- Needed: 1,200 a year, two facing each other in each of a machine's four bays.
- Job: guides hot slag and small cut-outs from the side of a laser cutter's bed into a drawer.
- Datum: the side beam's inner face (inward positive), its lower edge (down positive) and the bay's middle plane.
- The drawer's side wall stands 230 mm inward, its rim 280 mm down. The drawer is 630 mm long, centred on the bay.
- Upper cross members: faces 345 mm either side of the middle, from 0 to 40 mm down.
- Lower cross members: faces 295 mm either side, from 160 to 260 mm down.
- Bulkheads between bays: faces 393 mm either side, from 40 to 160 mm down. The chute is held by these.
- Pieces must slide without help.

Slag slides reliably on a steep plate, so the chute lies at 45°. It starts 5 mm in from the beam and runs 375 mm down the slope, a drop of 265 mm. It ends 270 mm inward, 40 mm inside the drawer's wall and 10 mm above its rim.

A flat 4 mm plate of S235 does this: laser-cut, no bends, welded in. It weighs about 8 kg and takes hot drops and falling cut-outs.

The bay's width changes on the way down, and the outline follows it:

- 686 mm wide for the first 60 mm, 2 mm clear of each upper cross member
- 786 mm wide down to 210 mm, meeting both bulkheads for welding
- 586 mm wide below, 2 mm clear of each lower member and 22 mm inside each end of the drawer

By itself, the chute doesn't bring every piece to the drawer. The wide part ends just above the lower members' flat tops, and without a cover, slag that slides down its outer 100 mm at either end stops there, on a ledge 98 mm wide. So the bed's designer is asked for a cover along each ledge, two for each chute, welded in after the chutes and before the upper cross members go on. It is a 4 mm plate of S235, 139 mm wide, that slopes at 45° from the bulkhead, 55 mm down, to just above the ledge's edge. It reaches from the chute to the fume duct, 740 mm inward, and its end is cut to lie on the chute's wide part, which makes it about 680 mm long at the bulkhead and 580 mm at its lower edge. In the corner where cover and chute meet, the fall is 35°, at which pieces slide up to a friction of 0.6.

The outline is symmetrical, so one piece serves both sides of the bed.

The model, in FreeCAD:

```python
"""Slag chute. One slope of a bay's funnel; y runs down the slope, notched for the cross members.

The origin is the middle of the upper edge, on the underside: 5 mm in from the beam's inner face and 5 mm under its lower edge."""

import FreeCAD as App
import Part
from FreeCAD import Vector

LOW_TUBE = (200, 100, 10, 18)
TIE_TUBE = (100, 40, 5, 8)
BAY = 790
DUCT_T = 4

top, full, low = BAY / 2 - TIE_TUBE[0] / 2 - 2, BAY / 2 - DUCT_T / 2, BAY / 2 - LOW_TUBE[0] / 2 - 2
edge = [(top, 0), (top, 60), (full, 60), (full, 210), (low, 210), (low, 375)]
rounded = [(top, 60), (low, 210), (low, 375)]

points = [Vector(x, y, 0) for x, y in edge + [(-x, y) for x, y in edge[::-1]]]
chute = Part.Face(Part.makePolygon(points + points[:1])).extrude(Vector(0, 0, DUCT_T))

# The upright edges at the rounded corners, on both sides
corners = [
    e for e in chute.Edges
    if abs(e.CenterOfMass.z - DUCT_T / 2) < 0.01
    and any(abs(abs(e.CenterOfMass.x) - x) < 0.01 and abs(e.CenterOfMass.y - y) < 0.01 for x, y in rounded)
]
chute = chute.makeFillet(5, corners)

result = chute
Part.show(result)
```
